One gloved hand closes a centrifuge rotor's lid with this part, at up to 3 N m, and carries the shut rotor by it (102 N). Datum: z = 0 at its lower end, seated.

- Spigot: M28 × 1.5 thread from z = 10 to 25; below it a 28.4 mm foot up to z = 7. The seat at z = 0 is free out to radius 16. 9 mm of thread should engage.
- Lid: hole 35.4 mm, 4.5 thick, top at z = 38, under a PTFE washer 50 × 1. The part stays captive in the lid, with 9 mm of free travel.
- Circlip: DIN 471 35 × 1.5.
- Release button: 23.6 across, 8 mm stroke, base at z = 61 when up. Its pin has a 5.9 mm shank and an 8 mm lower part, whose shoulder stops at z = 30. A spring 9 mm across, 18 long when fitted, pushes the button up.
- Ethanol, steam; 500 a year.

A 70 mm knurled grip needs 3 / 0.035 = 86 N at its edge for the full torque. The waist below, 30 mm across, gives fingers a hold for carrying.

6061-T6 keeps it light and turns and polishes well. The nose, thread and guide are cut in one chucking, so they share an axis; waist, dish and knurl follow in the second.

The nose is 35 mm outside and 29 inside, and a 1.6 mm chamfer keeps its end within a radius of 16. The thread starts at z = 16, so 9 mm engages, and a relief lies above it. A 54 mm collar at z = 39 pushes on the washer. The circlip's groove is at z = 22, which leaves 10 mm to the lid's underside: the thread's 9 mm and one to spare.

The button's bore has its floor at z = 53, which stops it after 8 mm. The spring sits in a 10 mm pocket down to z = 43, and a 6 mm hole guides the pin over the 13 mm below.

The part in build123d (millimetres):

```python
"""Knob."""

from build123d import *

CHAMFER = 0.5
THREAD_D = 28
RELIEF_W = 4
NOSE_D, NOSE_H, NOSE_BORE, NOSE_LEAD, NOSE_DEPTH = 35, 39, 29, 16, 30
NOSE_CHAMFER = 1.6  # the nose's end lands inside the spigot's screws
COLLAR_D, COLLAR_H, STEM_D, STEM_TOP, STEM_BLEND = 54, 4, 30, 59, 4
GRIP_D, GRIP_H, KNOB_H, RIM_R = 70, 8, 76, 1.5  # the grip has a fine knurl
DISH_D, DISH_SIDE, DISH_H = 62, 4, 11
BUTTON_BORE, BUTTON_FLOOR, SPRING_BORE, SPRING_FLOOR, GUIDE_D = 24, 53, 10, 43, 6
CLIP_GROOVE, CLIP_SLOT, CLIP_Z = 33, 1.6, 22  # for a circlip DIN 471 35 x 1.5, which leaves the knob its thread's travel in the lid
UP, DOWN = (Align.CENTER, Align.CENTER, Align.MIN), (Align.CENTER, Align.CENTER, Align.MAX)


def rims(part, *circles):
    """The edges round the axis that have these diameters and heights."""
    return [e for e in part.edges().filter_by(GeomType.CIRCLE) for d, z in circles
            if abs(2 * e.radius - d) < 0.01 and (e.arc_center - Vector(0, 0, z)).length < 0.01]


def groove(root, outside, z, width):
    """The ring that a groove takes out of a shaft."""
    with BuildPart(mode=Mode.PRIVATE) as ring:
        with Locations((0, 0, z)):
            Cylinder(outside / 2, width)
            Cylinder(root / 2, width, mode=Mode.SUBTRACT)
    return ring.part


collar, stem, grip = NOSE_H + COLLAR_H, STEM_D / 2, GRIP_D / 2
with BuildPart() as knob:
    with BuildSketch(Plane.XZ):
        Polygon((0, 0), (NOSE_D / 2, 0), (NOSE_D / 2, NOSE_H), (COLLAR_D / 2, NOSE_H), (COLLAR_D / 2, collar), (stem, collar), (stem, STEM_TOP),
                (grip, KNOB_H - GRIP_H), (grip, KNOB_H), (DISH_D / 2, KNOB_H), (DISH_D / 2, KNOB_H - DISH_SIDE), (BUTTON_BORE / 2, KNOB_H - DISH_H),
                (BUTTON_BORE / 2, BUTTON_FLOOR), (0, BUTTON_FLOOR), align=None)
    revolve(axis=Axis.Z)
    fillet(rims(knob, (STEM_D, collar), (STEM_D, STEM_TOP)), STEM_BLEND)
    fillet(rims(knob, (GRIP_D, KNOB_H), (DISH_D, KNOB_H)), RIM_R)
    add(groove(CLIP_GROOVE, NOSE_D, CLIP_Z + CLIP_SLOT / 2, CLIP_SLOT), mode=Mode.SUBTRACT)
    Cylinder(NOSE_BORE / 2, NOSE_LEAD, align=UP, mode=Mode.SUBTRACT)
    with Locations(Pos(Z=NOSE_LEAD) * Rot(X=180)):
        CounterSinkHole(THREAD_D / 2, NOSE_BORE / 2, NOSE_DEPTH - NOSE_LEAD, 90)
    with Locations((0, 0, NOSE_DEPTH)):  # the thread's relief
        Cylinder(NOSE_BORE / 2, RELIEF_W, align=DOWN, mode=Mode.SUBTRACT)
    with Locations((0, 0, BUTTON_FLOOR)):
        CounterBoreHole(GUIDE_D / 2, SPRING_BORE / 2, BUTTON_FLOOR - SPRING_FLOOR)
    chamfer(rims(knob, (NOSE_BORE, 0), (COLLAR_D, NOSE_H)), CHAMFER)
    chamfer(rims(knob, (NOSE_D, 0)), NOSE_CHAMFER)

result = knob.part
```
